- Closes the top of a pump's centre block and is the end stop of a valve stem that unscrews upward.
- Datum: middle of the front casting's rear edge; x sideways, z to the rear.
- Space on top: 100 mm in z between two higher castings, and x = ±74 between the rolled edges of the side covers.
- M4 threads in the block at (62, 12), (62, 70), (-45, 33) and (-45, 59).
- Valve stem at (-45, 46): 8 mm shaft, with a 13.8 mm collar below that must be stopped. A hand can put 3 N m on its M12 x 1 thread.
- Inlet fitting at (38, 35): 38 mm collar.
- M10 lifting thread at (0, 57), which must stay usable.
- The valve's knob comes down to 3 mm above the block. It is 46 mm across and hollow, so the hex heads of the two screws beside the stem, 7 mm across flats and 2.8 mm high, stand inside its rim.
- Wiped with wet cloths. 2,400 a year.

This would be a plain lid if the stem didn't stop against it. With ordinary friction on thread and collar, 3 N m drives the collar up with roughly 1,500 N. The two M4 screws 13 mm either side of the stem take about 750 N each. Their heads begin less than 3 mm outside the collar's edge, so the sheet has little lever to bend over.

I use 2 mm mild steel, which leaves 1 mm below the knob. The stem's hole is 9 mm: the shaft passes freely and the collar keeps 2.4 mm of overlap all round.

The plate is 147 x 99 mm, so it drops between its neighbours with 0.5 mm to spare on each side. The other holes are 41 mm for the inlet's collar, 11 mm for the eye bolt and 4.5 mm for the screws. It is flat, so laser cutting makes all of it in one step, followed by tumbling and powder coat.

The part in CadQuery (millimetres):

```python
"""Top cover, with its underside at Z = 0 and Z up. The brief's z, to the rear, runs along -Y here."""

import cadquery as cq

SIDES = (1, -1)
TOP_COVER_T = 2
COVER_W = 99
TOP_COVER_W = 147
INTAKE = (38, 44)
BALLAST = (-45, 40)
BLOCK_L = 100
INLET_AT = (INTAKE[0], 35)
KNOB_AT = (BALLAST[0], 46)
TOP_SCREWS = [(62, 12), (62, 70)]
KNOB_SCREWS = [(KNOB_AT[0], KNOB_AT[1] + s * 13) for s in SIDES]  # hold the top cover where the stem opens against it; a spanner reaches them under the open knob
LIFT_AT = (0, 57)  # thread for a hoist's eye bolt, over the centre of mass

cover = (
    cq.Workplane("XY")
    .center(0, -BLOCK_L / 2)
    .rect(TOP_COVER_W, COVER_W)
    .extrude(TOP_COVER_T)
    .edges("|Z")
    .fillet(1)
)
for points, d in (([INLET_AT], 41), ([KNOB_AT], 9), ([LIFT_AT], 11), (TOP_SCREWS + KNOB_SCREWS, 4.5)):
    holes = cq.Workplane("XY").pushPoints([(x, -z) for x, z in points]).circle(d / 2).extrude(TOP_COVER_T)
    cover = cover.cut(holes)

result = cover
```
